A gas spring that helps a robot's torso up from a bow pulls with 1,650 N on its lower fitting, and this part holds that fitting down between two upright side plates. The datum is the middle of the fitting's underside. The fitting has two M6 threads 24 mm to either side, and starts about 3.5 mm too high, because it is pinned to the slack spring and must then be drawn down. Its pin is 27 mm above the datum, and when the torso is fully bowed the spring leans 17° to the rear. The plates' inner faces stand 66 mm to either side. Each has two 6.4 mm holes, 10 mm below the datum and 8 mm to front and rear. The place is dry and closed in by covers. Yearly need: 100.

This is a short beam with a steady pull at two points, upward and, in a full bow, partly to the rear, and it also sets the distance between the plates. A plain bar of 6061-T6, 132 × 30 × 20 mm, milled to length, is enough.

Each screw pulls 825 N at 42 mm from the nearer plate, so the moment is 35 N m. At the holes 23.6 mm of width is left, which gives 35,000 / (23.6 × 20²/6) = 22 MPa. In a full bow 480 N of the pull goes to the rear, which makes it about 25 MPa, still only a tenth of the alloy's yield stress. The bar bends by only about 0.05 mm, so the spring keeps its setting.

The two holes at ±24 mm are plain, 6.4 mm, right through. Screws come from below and pull on the fitting's own threads, so they can close the gap and draw the spring off its stop. Threads in the bar would hold the two parts apart.

Each end has two M6 threads 13 mm deep, 16 mm apart, so the bar can't turn. They share an upright pull at about 410 N each. In a full bow the 480 N to the rear, 37 mm above the threads, also twists the bar with 18 N m. The most loaded screw then takes about 960 N across it, or 48 MPa on its 20 mm², which any M6 steel screw bears.

The model, in OpenSCAD:

```openscad
// Balancer anchor. Spans the pedestal under the gas spring. X runs from plate to plate, Y to the rear and Z up; the datum lies at (0, 0, 407).

$fn = 96;
eps = 0.01;

M6_PITCH = 1.0;
M6_CLEAR = 6.4;  // ISO 273, fine
LEG_X = 66;

ANCHOR_Z = 434;
CLEVIS_Z = ANCHOR_Z - 27;
CLEVIS_SCREWS = [-24, 24];
ANCHOR_BAR = [CLEVIS_Z - 20, CLEVIS_Z];
ANCHOR_BOLTS = [for (y = [-8, 8]) [y, (ANCHOR_BAR[0] + ANCHOR_BAR[1]) / 2]];

module bore(d, depth) {
    translate([0, 0, -depth])
        cylinder(d = d, h = depth + eps);
}

module tapped(m, pitch, depth) {
    bore(m, depth);
    bore(m - pitch, depth + 3 * pitch);
}

module block(xs, ys, zs) {
    translate([xs[0], ys[0], zs[0]])
        cube([xs[1] - xs[0], ys[1] - ys[0], zs[1] - zs[0]]);
}

difference() {
    block([-LEG_X, LEG_X], [-15, 15], ANCHOR_BAR);

    for (x = CLEVIS_SCREWS)
        translate([x, 0, ANCHOR_BAR[1]])
            bore(M6_CLEAR, ANCHOR_BAR[1] - ANCHOR_BAR[0] + eps);

    for (s = [1, -1], bolt = ANCHOR_BOLTS)
        translate([s * LEG_X, bolt[0], bolt[1]])
            rotate([0, s * 90, 0])
                tapped(6, M6_PITCH, 13);
}
```
